A small hose pump has to stand on the floor inside a boat's bow, and a leak sensor should hang just under it. Design the support for both; 100 a year.

Datum: the pump's axis, which is level, at the back face of its head. "Front" is the side where the head lies.
- The head is 64 mm square and reaches 30 forward. Its two M4 threads open to the rear, 28 to each side of the axis.
- The motor, 37 mm across, sticks out behind.
- Two floor bosses with M4 threads stand 39 in front and 14 to each side. Their tops are 76 below the axis.
- The leak sensor goes on the rear side, with two M3 screws 20 to each side, at 55 below the axis.

Pump and motor weigh 0.42 kg. A 5 g knock puts 20 N on them. The floor screws are driven through a hatch overhead. The air is damp, and there may be water on the floor.

Both bosses lie in front of the pump head, where a screwdriver can reach them from above. That suggests an angle: an upright behind the head, and a foot that runs forward under it for 48 mm.

It is laser cut from 2.28 mm aluminium 5052-H32, which stands the damp bare, and folded once. All holes are cut in the flat, so nothing has to be drilled after the fold.

The upright is 68 mm wide, a little more than the head. The motor passes through a 38 mm hole, and the pump's screws come in from the motor's side. Two 4.2 mm holes take press-in nuts for the leak sensor, because the sheet is too thin for a good M3 thread.

The worst load is a knock along the pump's axis. 20 N × 76 mm is about 1.5 N m, and at the fold that gives 1,520 / 59 = 26 MPa. The foot's holes are 4.8 mm, which allows for bosses that are slightly out of place.

CAD program (CadQuery, mm):

```python
"""Pump bracket. An angle that stands on two bosses; the pump's axis is y, and the head lies against y = 0."""

import cadquery as cq

SHEET = 2.28
CLEAR = {3: 3.4, 4: 4.5, 5: 5.5}  # ISO 273 clearance holes
CLINCH_HOLE = {3: 4.2, 4: 5.4}
BOSS_H = 16
WALL = 4
PUMP_AT = (28, -131, 96)
PUMP_SCREW = 28
PUMP_FEET = [(s * 14, 39) for s in (-1, 1)]  # from the back of the pump's head
LEAK_EARS = 40
LEAK_DROP = 55
TRAY_HOLE = 4.8

SIDES = (-1, 1)
PUMP_BRACKET_TOP, PUMP_BRACKET_DROP, PUMP_BRACKET_REACH, PUMP_BRACKET_W, PUMP_MOTOR_HOLE = 28, PUMP_AT[2] - WALL - BOSS_H, 48, 68, 38
LEAK_HOLES = [(s * LEAK_EARS / 2, -LEAK_DROP) for s in SIDES]  # on the bracket's rear face

top, foot = PUMP_BRACKET_TOP, -PUMP_BRACKET_DROP
rear = cq.Workplane("XZ", origin=(0, -SHEET, 0))

bracket = (
    cq.Workplane("YZ", origin=(-PUMP_BRACKET_W / 2, 0, 0))
    .polyline([(-SHEET, top), (-SHEET, foot), (PUMP_BRACKET_REACH, foot), (PUMP_BRACKET_REACH, foot + SHEET), (0, foot + SHEET), (0, top)])
    .close()
    .extrude(PUMP_BRACKET_W)
    .edges(cq.selectors.NearestToPointSelector((0, -SHEET, foot)))
    .fillet(2 * SHEET)
    .edges(cq.selectors.NearestToPointSelector((0, 0, foot + SHEET)))
    .fillet(SHEET)
)
bracket = (
    bracket.copyWorkplane(cq.Workplane("XY", origin=(0, 0, foot + SHEET)))
    .pushPoints(PUMP_FEET)
    .hole(TRAY_HOLE)
)
bracket = bracket.copyWorkplane(rear).pushPoints([(0, 0)]).hole(PUMP_MOTOR_HOLE)
bracket = (
    bracket.copyWorkplane(rear)
    .pushPoints([(s * PUMP_SCREW, 0) for s in SIDES])
    .hole(CLEAR[4])
)
bracket = bracket.copyWorkplane(rear).pushPoints(LEAK_HOLES).hole(CLINCH_HOLE[3], 2 * SHEET)

result = bracket
```
